- Underside of a walking robot's left foot. Datum: ankle roll axis; x outward, y back, z up (mm). The floor is at z −21.
- Foot cover above: meets it at z −7, on an outline x −23 to 43, y −59 to 58. It has screw bosses at x −6 and 26, y ±40. What is left of its moulding gate stands at the toe.
- Ankle bracket: underside at z −17, threaded M2 at (17, −13), (26, 0) and (17, 13). It carries the leg.
- Soft grip pads, 1.2 thick, lie flush at toe and heel.
- Load: the whole robot on one foot, 15 N, and about twice that when it steps down hard.
- The other foot's room begins at x −25.5.
- Dry floors. 10,000 a year.

The leg's load comes down at three screwed points, so the sole is a shallow tray with a stiff floor rather than a skin. Its wall is 2.4 mm. That leaves 1.2 mm behind the grip pads' seats, which also wrap up the toe and the heel. PC-ABS, injection moulded, opens straight down from the joint with the cover.

Three hollow bosses rise to z −17 and carry the ankle bracket. Their screws come from below, with 1.5 mm of plastic under the heads. With the 30 N of a hard step at the toe, the two bosses 26 mm apart take a couple of about 30 × 59 / 26 = 68 N, one pushed and one pulled. The inner edge is worse, as all three bosses lie toward the outer side: 30 N there, 40 mm inward of that pair, pulls the third boss, 9 mm outward of it, with about 30 × 40 / 9 = 133 N. Round a 4 mm screw head that shears the 1.5 mm of plastic at 133 / (π × 4 × 1.5) = 7 MPa, which PC-ABS bears. Four taller bosses reach the joint at z −7 and take the cover's screws on 2 mm floors. All seven heads lie in wells, clear of the floor.

The sides draw in toward the ground and the bottom edge is rounded. At the toe the rim has a relief 0.4 mm deep for the cover's gate, so the joint closes.

The model, in CadQuery:

```python
"""Left sole."""

import math
import cadquery as cq

SOLE = 21
T = 1.5
CLEAR = 2.2
MOUNT_Z, MOUNT_HOLES = -17, [(17, -13), (26, 0), (17, 13)]
INLAY = 1.2
WELL_D = 4.4
SEAT = 2
FOOT_IN = -23
FOOT_OUT = 43
TOE = -59
HEEL = 58
FOOT_SEAM = -7
FOOT_SCREWS = [(x, y) for x in (-6, 26) for y in (-40, 40)]


def blended(chain, blends, closed):
    """The poles that round each corner of a chain of points, each with its own blend."""
    poles, count = [], len(chain)
    for k in range(count if closed else count - 1):
        a, b = chain[k], chain[(k + 1) % count]
        length = (b - a).Length
        first, last = not closed and k == 0, not closed and k == count - 2
        f = 0 if first else min(blends[k] / length, 0.46)
        g = 1 if last else 1 - min(blends[(k + 1) % count] / length, 0.46)
        poles += [a + (b - a) * s for s in (f, (f + g) / 2, g)] + [b] * (not last)
    return poles


def smooth_wire(row):
    """A closed wire of curves, each over three poles of the row."""
    n = len(row)
    return cq.Wire.assembleEdges(
        [cq.Edge.makeBezier([row[(j + b) % n] for b in range(3)]) for j in range(0, n, 2)]
    )


def band(rows, steps=12):
    """The smooth facets around the form over three rows of poles."""
    sections = []
    for k in range(steps + 1):
        t = k / steps
        weights = ((1 - t) ** 2, 2 * t * (1 - t), t ** 2)
        sections.append(
            smooth_wire([sum((p * w for p, w in zip(column, weights)), cq.Vector()) for column in zip(*rows)])
        )
    return [f for f in cq.Solid.makeLoft(sections).Faces() if f.geomType() != "PLANE"]


def sculpt(rows, wall=0.0):
    """A smooth solid over rings (corners, blend across, blend along): facets with blended edges.
    The first and the last ring are flat and are closed. With wall: the same shape that much further in."""
    rings = [([cq.Vector(*p) for p in corners], across, along) for corners, across, along in rows]
    lids = []
    for corners, across, along in (rings[0], rings[-1]):
        middle = sum(corners, cq.Vector()) / len(corners)
        lids.append(([middle + (p - middle) * 0.3 for p in corners], across * 0.3, along))
    rings = [lids[0], *rings, lids[1]]
    alongs = [along for _, _, along in rings]
    rounded = [blended(corners, [across] * len(corners), True) for corners, across, _ in rings]
    net = [list(row) for row in zip(*(blended(column, alongs, False) for column in zip(*rounded)))]
    n = len(net[0])
    if wall:
        def facet(i, j):
            return (net[i + 1][(j + 1) % n] - net[i][j]).cross(net[i + 1][j] - net[i][(j + 1) % n]).normalized()

        normals = [[facet(i, j) for j in range(n)] for i in range(len(net) - 1)]
        inward = math.copysign(wall, normals[0][0].dot(net[-1][0] - net[0][0]))

        def moved(i, j):
            near = [normals[a][b] for a in (i - 1, i) if 0 <= a < len(normals) for b in (j - 1, j)]
            mean = sum(near, cq.Vector()) / len(near)
            return net[i][j] + mean * (inward / mean.dot(mean))

        net = [[moved(i, j) for j in range(n)] for i in range(len(net))]

    # the flat ends reach out to where the blends begin
    net = net[2:-2]
    faces = [cq.Face.makeFromWires(smooth_wire(row)) for row in (net[0], net[-1])]
    for i in range(0, len(net) - 1, 2):
        faces += band(net[i:i + 3])
    return cq.Solid.makeSolid(cq.Shell.makeShell(faces))


FOOT_MIDDLE = (FOOT_IN + FOOT_OUT) / 2


def sole_form(wall=0.0):
    def ring(side, end, z, along):
        corners = [
            (FOOT_IN + side, TOE + end, z),
            (FOOT_OUT - side, TOE + end, z),
            (FOOT_OUT - side, HEEL - end, z),
            (FOOT_IN + side, HEEL - end, z),
        ]
        return corners, 13, along

    rows = [ring(1.3, 2.3, -SOLE, 3.6), ring(0.3, 0.4, -13, 3), ring(-0.45, -0.6, 2, 3)]
    return cq.Workplane(obj=sculpt(rows, wall))


def gate_relief(y):
    """Room in the seam for what is left of the other shell's gate."""
    return cq.Workplane("XY", origin=(FOOT_MIDDLE, y, FOOT_SEAM)).box(6, 8, 0.8)


def pad_seat():
    front = (
        cq.Workplane("XZ", origin=(FOOT_MIDDLE, TOE + 14, 0))
        .polyline([(20.5, -12.7), (36, -34), (-36, -34), (-20.5, -12.7)])
        .close()
        .extrude(44)
        .edges("|Y and >Z")
        .fillet(6)
    )
    side = (
        cq.Workplane("YZ", origin=(-60, 0, 0))
        .polyline([(TOE - 40, 0), (TOE + 8.5, 0), (TOE + 11.5, -40), (TOE - 40, -40)])
        .close()
        .extrude(140)
    )
    return front.intersect(side)


def sole_wells(wall=0.0):
    """The wells for the screws of the foot shell and of the foot mount; with wall, what stands round them."""
    wells = []
    for places, top, floor in [(FOOT_SCREWS, FOOT_SEAM, SEAT), (MOUNT_HOLES, MOUNT_Z, T)]:
        start = top - floor * (1 - wall)
        length = start + 40
        r = (WELL_D + 2.8 * wall) / 2
        for x, y in places:
            wells.append(
                cq.Solid.makeCone(
                    r,
                    r + length * math.tan(math.radians(1)),
                    length,
                    cq.Vector(x, y, start),
                    cq.Vector(0, 0, -1),
                )
            )
    return wells


room = sole_form(2 * INLAY)
for well in sole_wells(1):
    room = room.cut(well, clean=False)

below_seam = cq.Workplane("XY", origin=(FOOT_MIDDLE, 0, FOOT_SEAM - 60)).box(
    140, 200, 60, centered=(True, True, False)
)
sole = sole_form().cut(room, clean=False).intersect(below_seam, clean=False)

inlay = sole_form(INLAY)
toe_pad = pad_seat()
heel_pad = toe_pad.rotate((0, 0, 0), (0, 0, 1), 180).translate((FOOT_IN + FOOT_OUT, TOE + HEEL, 0))
for seat in (toe_pad, heel_pad):
    sole = sole.cut(seat.cut(inlay, clean=False), clean=False)

for well in sole_wells():
    sole = sole.cut(well, clean=False)
sole = sole.cut(gate_relief(TOE), clean=False)
sole = sole.cut(
    cq.Workplane("XY", origin=(0, 0, -25))
    .pushPoints([*FOOT_SCREWS, *MOUNT_HOLES])
    .circle(CLEAR / 2)
    .extrude(25),
    clean=False,
)

result = sole
```
